Four of these carry a 21.5 kg ceiling air conditioner, so 80,000 are needed a year. Each joins the unit's 0.8 mm steel end panel to an M10 rod that already hangs from the slab, its centre 28 mm out from the panel's outer face; the rod may be 10 mm off along the panel. The unit is lifted between the rods with nuts and 30 mm washers already on them, so the rod has to enter from the side and then must not slip out.

The panel has a slot 62.6 mm wide and 8.6 mm high for the part to reach out through, with 50 mm of clear panel above it on the inside. The rod's nut pushes up with 193 N.

The rod enters sideways, so the shelf needs an open mouth, and an open mouth needs a stop. I fold the part from 2 mm galvanised steel in a progressive die: a 62 mm wide shelf, an 8 mm lip turned down at its outer edge, and a 45 mm leg turned up for spot welding inside the panel. The lip just passes the panel's 8.6 mm slot.

The mouth is 12 mm wide and leads into a cross slot 34 by 14 mm, which lets the rod sit 12 mm either way along the panel. The washer lies under the shelf, and what is left of the lip on both sides of the mouth stops it sliding off.

With the washer against the lip, the load acts about 35 mm from the leg. The full section has a modulus of 62 × 2² / 6 = 41.3 mm³, so the stress is 193 × 35 / 41.3 = 164 MPa. I expect this steel to yield above 200 MPa, but the welds should be proof loaded.

The model, in OpenSCAD:

```openscad
// Hanger. The lips keep the rod's washer from sliding off; the leg is spot welded inside the end panel.

$fn = 96;

T = 0.8;
T2 = 2;
BEND = 1.25;  // inside radius, in thicknesses
HANGER_W = 62;
HANGER_OUT = 50;
HANGER_LIP = 8;
HANGER_LEG = 45;
// slot for an M10 hanger rod
ROD_OUT = 28;
ROD_SLOT = 12;
ROD_TRAVEL = 34;

eps = 0.01;

r_in = BEND * T2;
r_out = (BEND + 1) * T2;
lip_bend = [HANGER_OUT - r_out, -r_out];  // bend centres, [x, z]
leg_bend = [-T + r_in, r_in];

function arc(c, r, from, to, n = $fn / 4) =
    [for (i = [0:n]) let (a = from + (to - from) * i / n) c + r * [cos(a), sin(a)]];

module part() {
    rotate([90, 0, 0])
        linear_extrude(HANGER_W, center = true)
            polygon(concat(
                [[HANGER_OUT, -HANGER_LIP]],
                arc(lip_bend, r_out, 0, 90),
                arc(leg_bend, r_in, 270, 180),
                [[-T, HANGER_LEG], [-T - T2, HANGER_LEG]],
                arc(leg_bend, r_out, 180, 270),
                arc(lip_bend, r_in, 90, 0),
                [[HANGER_OUT - T2, -HANGER_LIP]]
            ));
}

module slot() {
    d = ROD_SLOT + 2;
    hull()
        for (side = [-1, 1])
            translate([ROD_OUT, side * (ROD_TRAVEL - d) / 2, 0])
                cylinder(d = d, h = 10, center = true);
}

module mouth() {
    translate([ROD_OUT, -ROD_SLOT / 2, -HANGER_LIP - eps])
        cube([HANGER_OUT - ROD_OUT + eps, ROD_SLOT, HANGER_LIP + 2 * eps]);
}

difference() {
    part();
    slot();
    mouth();
}
```
